- A vial rack's carrier runs on one rail at its left. This part keeps its free right side from sinking when a vial is pierced.
- Datum: top of the anodised aluminium plate below, z = 0.
- Carrier: an upright wall of 1.52 mm sheet, lower edge at z 10, underside of its top at z 38. Two M3 screws come through 3.4 mm holes in it at z 21, 30 mm apart, and reach 6.5 mm past its inner face.
- Room: 9 mm inward from the wall to the rack; 25 mm along the wall from the screws' middle to the carrier's end.
- Load: piercing takes 40 N, and with the vial in a corner nearly all of it comes here.
- Motion: 208 mm of travel at up to 200 mm/s, dry, with only the rack's own weight on the carrier.
- Solvent may drip on it.
- Two per machine: 400 a year.

Sliding dry on anodised aluminium calls for a plastic with low friction that solvent does not swell much. Acetal meets both and mills cleanly. A ball block and second rail would do the same job for more money, and would have to be aligned.

The foot stands 0.05 mm above the plate. While the rack travels it hardly touches; when a vial is pierced, the carrier gives by that much and the foot takes the load. Piercing happens at rest, so the loaded foot does not slide.

Bent sheet does not hold 0.05 mm, so the gap is set at assembly. With the empty carrier on its rail and the two screws loose, the foot is pressed down on a 0.05 mm feeler strip and the screws are tightened. Their 3.4 mm holes let the foot move only 0.2 mm up or down. That is too little: ordinary bent sheet can have the holes 0.2 mm too high or low, and the carrier's top, held only at its left, can be another 0.4 mm out at this side. The holes in the carrier must become upright slots of 3.4 x 4.4 mm, which give 0.7 mm each way. Friction then holds the foot: at 0.3 N m each screw clamps with about 500 N, and if the acetal lets half of that go, 2 x 250 N x 0.15 = 75 N is left against 40 N.

The foot is 44 mm long and 8 mm thick, and 4 mm radii at both ends let it ride over dirt. That leaves 36 x 8 = 288 mm² in contact, and 40 N gives 0.14 MPa.

The part is 27 mm high, so it overlaps the carrier's wall by 17 mm. The M3 screws go into two threads cut right through the acetal, with no inserts.

The model, in CadQuery:

```python
"""Glide. z = 95 is the datum, the top of the plate below; x starts at the carrier's middle, y midway between the screws."""

import cadquery as cq

STOUT = 1.52
CHASSIS = 95  # top of the chassis plate
CARRIER_SIZE = (128, 214)
GLIDE_SCREWS = [(-15, 116), (15, 116)]

x = CARRIER_SIZE[0] / 2 - STOUT
glide = (
    cq.Workplane("YZ", origin=(x, 0, 0))
    .polyline([(-22, CHASSIS + 0.05), (22, CHASSIS + 0.05), (22, 122), (-22, 122)])
    .close()
    .extrude(-8)
    .edges("|X and <Z")
    .fillet(4)
    .faces(">X")
    .workplane(origin=(0, 0, 0))
    .pushPoints(GLIDE_SCREWS)
    .hole(3)
)

result = glide
```
